At the rear of a stepper motor's core, one part insulates eight coils from the steel and carries the connector board; a front insulator lines the slots from the other end, also 8 mm deep. The core, 16.5 mm long, has 4.4 mm pole stems at 45° and slots from 14.3 to 18.8 mm from the axis, open by 1.6 mm to the bore for the winding needle; each coil builds up 2 mm at up to 135 °C, and three of four winding ends must be tied off on the way to the board. That board is 0.8 mm thick, lies 5.4 mm behind the core with two 1.9 mm holes 18.2 mm from the axis, 22.5° to either side of the socket's direction, and holds a socket whose ears, 7 mm to either side, end 18.95 mm from the axis and pass on the plug's push; 200,000 are wanted yearly, inside a cap 38.6 mm across.

The slots need thin walls and the board needs posts, and a single PA6 moulding gives both. It must be a heat-stabilised grade, which stands about 120 °C for long, where plain PA6 stands about 100 °C; even so, 135 °C must stay a peak. Its liners go 8 mm into the core, 0.75 mm thick at the root. Flanges 3.6 mm high hold the coils, which end at 2.7 mm, away from the bore.

Two posts, 2.8 mm across and 5.4 mm high, set the board's height. Pegs of 1.8 mm pass through its holes and are staked hot to heads of 2.6 mm, so there are no screws near the solder joints.

Pegs that thin should not take the plug's push alone. Behind the socket the rim rises from 2.6 to 5.4 mm, and its outer face stands 18.9 mm from the axis, 0.05 mm from the ears. They butt on it, and it shares the load.

Two more pegs on the rim, 67.5° to either side of the socket, hold the tied winding ends.

CAD program (build123d, mm):

```python
"""Rear insulator. With two pegs that the leads are tied round, and a wall and two posts for the board.
Built as staked over the board; staked = False gives it as it leaves the mould."""

from math import cos, radians, sin, tan
from build123d import *

EDGE_BREAK = 0.15
CAST_FILLET = 0.5
CORE_W = 42
POLES = 8
STEM_W, SHOE_BACK, YOKE_AF = 4.4, 14.3, 37.6  # the stems carry the magnet's flux to the yoke as well as the coils'
SLOT_R = 0.4
LINER, LINER_PLAY, LINER_L = 0.75, 0.05, 8  # slot walls: 0.6 at their tips, the least that the mould fills
MOULD_DRAFT = 0.5
RIM_AF, RIM_H, RIM_R = 37.8, 2.6, 1
SADDLE_H, SADDLE_R = 0.7, 0.5  # over each pole stem
FLANGE_D, FLANGE_H, FLANGE_TOP_W, FLANGE_SHOULDER = 27.8, 3.6, 6, 1.5  # keeps the coil out of the bore
SLIT_W = 1.8  # for the winding needle
WIRE_PEG_D, WIRE_PEG_H, WIRE_PEG_AT = 1.6, 4.6, 19  # on the rim's corners; the wire is pulled against their outer side
POST_D, POST_AT = 2.8, 18.2  # carry the board
PEG_D, PEG_HEAD_D, PEG_HEAD_H = 1.8, 2.6, 0.6  # staked over the board
SOCKET_H = 5.4
EAR_W = 1.4
EAR_AT = 7
BOARD_T = 0.8
POLE_PITCH = 360 / POLES
HALF_POLE = POLE_PITCH / 2
SLEEVE = LINER + LINER_PLAY


def polar(radius, angle):
    return radius * cos(radians(angle)), radius * sin(radians(angle))


def slope(height, angle):
    return height * tan(radians(angle))


SLOT_ANGLES = [HALF_POLE + p * POLE_PITCH for p in range(POLES)]
BOARD_PEG_XY = [polar(POST_AT, 180 + side * HALF_POLE) for side in (1, -1)]
LEAD_PEG_ANGLES = [180 + side * 3 * HALF_POLE for side in (-1, 1)]


def turned(angles):
    return [Rot(0, 0, angle) for angle in angles]


def level(z):
    return Plane.XY.offset(z)


def octagon(across, corner):
    with BuildSketch() as shape:
        RegularPolygon(across / 2, POLES, major_radius=False, rotation=HALF_POLE)
        fillet(shape.vertices(), corner)
    return shape.sketch


def ring(points, rounded=None):
    """A half section, given as (radius, z), revolved about z; the corner named rounded gets the casting fillet."""
    with BuildPart() as solid:
        with BuildSketch(Plane.XZ) as section:
            Polygon(*points, align=None)
            if rounded:
                fillet(section.vertices().sort_by_distance(rounded)[0], CAST_FILLET)
        revolve(axis=Axis.Z)
    return solid.part


def hanging(sketch, top, depth, angle):
    """The sketch at the height top, drawn down with draft."""
    with BuildPart() as solid:
        extrude(sketch, depth, dir=(0, 0, 1), taper=angle)
        mirror(about=level(top / 2), mode=Mode.REPLACE)
    return solid.part


def slot(inset=0.0):
    """The winding slot between two poles, about +x, or an outline that far inside it."""
    side, yoke, half = STEM_W / 2 + inset, YOKE_AF / 2 - inset, radians(HALF_POLE)
    at_shoe = Vector((SHOE_BACK + inset - side * sin(half)) / cos(half), side).rotate(Axis.Z, -HALF_POLE)
    at_yoke = Vector(yoke, side).rotate(Axis.Z, -HALF_POLE)
    with BuildSketch() as shape:
        Polygon(at_shoe, at_yoke, (yoke / cos(half), 0), (at_yoke.X, -at_yoke.Y), (at_shoe.X, -at_shoe.Y), align=None)
        if inset < SLOT_R:
            fillet(shape.vertices(), SLOT_R)
    return shape.sketch


def slot_liner():
    """Lines half the length of one slot, below z = 0, with a slit for the needle."""
    lean = slope(LINER_L, MOULD_DRAFT)
    with BuildPart() as liner:
        extrude(slot(LINER_PLAY), LINER_L, dir=(0, 0, -1))
        draft(liner.faces().sort_by(Axis.Z)[1:-1], Plane.XY, -MOULD_DRAFT)
        with BuildSketch(level(-LINER_L)):
            add(slot(SLEEVE - lean))
            with Locations((SHOE_BACK, 0)):
                Rectangle(4 * SLEEVE, SLIT_W + 2 * lean)
        extrude(amount=LINER_L, taper=MOULD_DRAFT, mode=Mode.SUBTRACT)
    return liner.part


def pole_end():
    """The saddle over one pole stem, and the flange in front of its coil."""
    with BuildPart() as end:
        with BuildSketch():
            Polygon((0, 0), polar(YOKE_AF / 2, -HALF_POLE), polar(YOKE_AF / 2, HALF_POLE), align=None)
            RegularPolygon(SHOE_BACK + SLEEVE, POLES, major_radius=False, mode=Mode.INTERSECT)
            Rectangle(2 * (SHOE_BACK + SLEEVE - (STEM_W / 2 + SLEEVE) * sin(radians(HALF_POLE))) / cos(radians(HALF_POLE)), CORE_W, mode=Mode.INTERSECT)
            Circle(FLANGE_D / 2, mode=Mode.SUBTRACT)
            with Locations(*turned((HALF_POLE, -HALF_POLE))):
                Rectangle(CORE_W, SLIT_W, mode=Mode.SUBTRACT)
        extrude(amount=FLANGE_H, taper=MOULD_DRAFT)
        with BuildSketch(Plane.YZ):
            foot = FLANGE_TOP_W / 2 + 2 * FLANGE_SHOULDER
            Polygon((-foot, 0), (foot, 0), (foot, FLANGE_H - 2 * FLANGE_SHOULDER), (FLANGE_TOP_W / 2, FLANGE_H), (-FLANGE_TOP_W / 2, FLANGE_H), (-foot, FLANGE_H - 2 * FLANGE_SHOULDER), align=None)
        extrude(amount=CORE_W, mode=Mode.INTERSECT)
        with BuildSketch(Plane.YZ.offset(SHOE_BACK)) as saddle:
            Rectangle(STEM_W + 2 * SLEEVE, SADDLE_H, align=(Align.CENTER, Align.MIN))
            fillet(saddle.vertices().group_by(Axis.Y)[-1], SADDLE_R)
        extrude(amount=YOKE_AF / 2 - LINER / 2 - SHOE_BACK)
    return end.part


def rim(height):
    """The octagonal wall behind the coil ends."""
    inside = YOKE_AF / 2 - SLEEVE + slope(height, MOULD_DRAFT)
    with BuildPart() as wall:
        extrude(octagon(RIM_AF, RIM_R), height, taper=MOULD_DRAFT)
        with BuildSketch(mode=Mode.PRIVATE) as mouth:
            RegularPolygon(inside, POLES, major_radius=False, rotation=HALF_POLE)
        add(hanging(mouth.sketch, height, height, MOULD_DRAFT), mode=Mode.SUBTRACT)
    return wall.part


def wire_peg():
    tip = WIRE_PEG_D / 2 - slope(WIRE_PEG_H, MOULD_DRAFT)
    return ring([(0, 0), (WIRE_PEG_D / 2, 0), (tip, WIRE_PEG_H - EDGE_BREAK), (tip - EDGE_BREAK, WIRE_PEG_H), (0, WIRE_PEG_H)])


def coil_former(peg_angles):
    """What both insulators have: rim, pole ends, slot liners and wire pegs. z = 0 lies on the core's face."""
    with BuildPart() as former:
        add(rim(RIM_H))
        with PolarLocations(0, POLES):
            add(pole_end())
        with Locations(*turned(SLOT_ANGLES)):
            add(slot_liner())
        with Locations(*[polar(WIRE_PEG_AT, angle) for angle in peg_angles]):
            add(wire_peg())
    return former.part


staked = True

stud = PEG_HEAD_H * (PEG_HEAD_D / PEG_D) ** 2
with BuildPart() as insulator:
    add(coil_former(LEAD_PEG_ANGLES))
    with BuildPart():
        add(rim(SOCKET_H))
        with BuildSketch(), Locations((-CORE_W / 2, 0)):
            Rectangle(CORE_W, 2 * EAR_AT + EAR_W)
        extrude(amount=SOCKET_H, taper=MOULD_DRAFT, mode=Mode.INTERSECT)
    with BuildSketch(), Locations(*BOARD_PEG_XY):
        Circle(POST_D / 2)
    extrude(amount=SOCKET_H, taper=MOULD_DRAFT)
    with BuildSketch(level(SOCKET_H)), Locations(*BOARD_PEG_XY):
        Circle(PEG_D / 2)
    extrude(amount=BOARD_T if staked else BOARD_T + stud)
    if staked:
        with BuildSketch(level(SOCKET_H + BOARD_T)), Locations(*BOARD_PEG_XY):
            Circle(PEG_HEAD_D / 2)
        extrude(amount=PEG_HEAD_H)

result = insulator.part
```
